The electronics bay of a walking robot is open at both ends, where wet grit flies up from the feet. This part closes one end and carries a small junction board. 20 a year.

Datum: the bay's middle line at hip height; x across, y up.

- Bay: 236 mm wide inside, from y = −103 to +94.
- Four 28 mm tubes pass through at x = ±75, y = +76 and −70. The panel is slid along them.
- Four posts with M4 threads: x = ±107, y = −88 and +64.
- Board: 50 × 110 mm, upright, centred at (0, −40), inside the bay. It sits on clinch standoffs with 4.2 mm bodies, on 40 × 56 mm.
- Its three sockets, up to 13 × 7.5 mm and 22 mm apart in height, must be reached from outside. A 34 × 78 mm foam gasket seals round them.
- No load but the board's weight.

With almost no load, this can be a flat blank: 2 mm 5052 sheet, laser-cut and anodised. The sheet is soft enough for clinch standoffs to be pressed in, so no loose nuts lie behind the board.

The outline is 234 × 193 mm and leaves 1 mm at the sides and top, and 3 mm below. The tube holes are 29 mm, half a millimetre clear all round, so the panel slides along four tubes at once without jamming. Above the upper tubes 2.5 mm of sheet remains.

One window, 24 × 68 mm, serves all three sockets and leaves room round the plugs. The gasket overlaps it by 5 mm on every side, which closes the gaps between the sockets. The posts take M4 screws through 4.5 mm holes.

The part in FreeCAD (millimetres):

```python
"""End panel. Closes the bay and carries a middle leg's board. x runs across, y up, z inward."""

import FreeCAD as App
import Part
from FreeCAD import Vector

CLEAR = {2.5: 2.7, 3: 3.4, 4: 4.5, 5: 5.5, 6: 6.6}
STANDOFF_HOLE = 4.2
RAIL_D = 28
RAIL_Y = 75
RAIL_TOP = 76
RAIL_LOW = -70
RAILS = [(side * RAIL_Y, height) for height in (RAIL_TOP, RAIL_LOW) for side in (-1, 1)]
BAY_Y = 118
SHEET = 2
DECK_Z = 94
PANEL_LOW = -100
PANEL_POSTS = [(side * 107, height) for side in (-1, 1) for height in (-88, 64)]
LEG_BOARD_HOLES = (40, 56)
LEG_WINDOW = (24, 68)
PANEL_BOARD_Z = -40


def four(x, y):
    return [(i * x, j * y) for i in (-1, 1) for j in (-1, 1)]


def grid(pitch, x=0, y=0):
    return [(x + u, y + v) for u, v in four(pitch[0] / 2, pitch[1] / 2)]


def rounded_plate(width, height, radius, x, y):
    """A plate of the sheet's thickness with rounded corners, its low edge centred on x, y."""
    plate = Part.makeBox(width, height, SHEET, Vector(x - width / 2, y, 0))
    corners = [e for e in plate.Edges if e.BoundBox.ZLength > SHEET / 2]
    return plate.makeFillet(radius, corners)


def hole(radius, x, y):
    return Part.makeCylinder(radius, SHEET + 2, Vector(x, y, -1))


def leg_board_cuts(x, y):
    """The window for a leg board's sockets, and the holes of its standoffs, as solids to cut."""
    window = rounded_plate(*LEG_WINDOW, 4, x, y - LEG_WINDOW[1] / 2)
    return [window] + [hole(STANDOFF_HOLE / 2, u, v) for u, v in grid(LEG_BOARD_HOLES, x, y)]


panel = rounded_plate(2 * BAY_Y - 2, DECK_Z - 1 - PANEL_LOW, 3, 0, PANEL_LOW)
cuts = leg_board_cuts(0, PANEL_BOARD_Z)
cuts += [hole(RAIL_D / 2 + 0.5, x, y) for x, y in RAILS]
cuts += [hole(CLEAR[4] / 2, x, y) for x, y in PANEL_POSTS]
panel = panel.cut(cuts)

result = panel
Part.show(result)
```
